Close the open end of a round motor housing with a screwed cap. The stage it belongs to handles wafers in a clean room, at 18 to 28 °C.

Use the housing's axis and end face as datum. The housing is 39.5 mm in diameter and has an inside thread M35 × 1, 10 mm deep. The motor ends 17 mm inside the end face. A flat bar that covers the motor's leads lies 20 mm from the axis on one side and runs 7 mm past the end face, so the cap must turn beneath it.

The housing hangs from the end of a drive, so weight here should be low. The cap carries no load except the torque of tightening by hand. Each stage has two drives, which makes 200 caps a year.

A round cap with a threaded spigot can be turned from 6061-T6 bar. The head is 39.5 mm in diameter, level with the housing, and passes under the lead bar with 0.25 mm to spare. It is 9 mm long, which leaves some edge to grip beyond the bar's end.

The spigot is 8 mm long, so in a thread 10 mm deep the head seats before the spigot bottoms. It also stays 9 mm from the motor. Six of those 8 mm carry the M35 × 1 thread. The 2 mm next to the head are cut down to 33.6 mm, below the thread's root, so the threading tool can run out and the head can close on the housing.

A 30 mm bore from the inside leaves a 3 mm end wall. It takes the cap from about 50 g to 23 g. A 0.7 mm chamfer helps the thread start.

CAD program (CadQuery, mm):

```python
"""Can cap."""

import cadquery as cq

CAN_D = 39.5
CAN_THREAD = 35
LID_L, LID_SPIGOT, LID_RELIEF, LID_BORE, LID_FLOOR = 9, 8, (33.6, 2), 30, 3
LID_EDGE, LID_SEAM, LID_START = 1, 0.3, 0.7  # chamfers

cap = (
    cq.Workplane("XY")
    .circle(CAN_D / 2)
    .extrude(LID_L)
    .faces(">Z")
    .edges()
    .chamfer(LID_EDGE)
    .faces("<Z")
    .edges()
    .chamfer(LID_SEAM)
    .faces("<Z")
    .workplane()
    .circle(LID_RELIEF[0] / 2)
    .extrude(LID_RELIEF[1])
    .faces("<Z")
    .workplane()
    .circle(CAN_THREAD / 2)
    .extrude(LID_SPIGOT - LID_RELIEF[1])
    .faces("<Z")
    .edges()
    .chamfer(LID_START)
    .faces("<Z")
    .workplane()
    .hole(LID_BORE, LID_SPIGOT + LID_L - LID_FLOOR)
)

result = cap
```
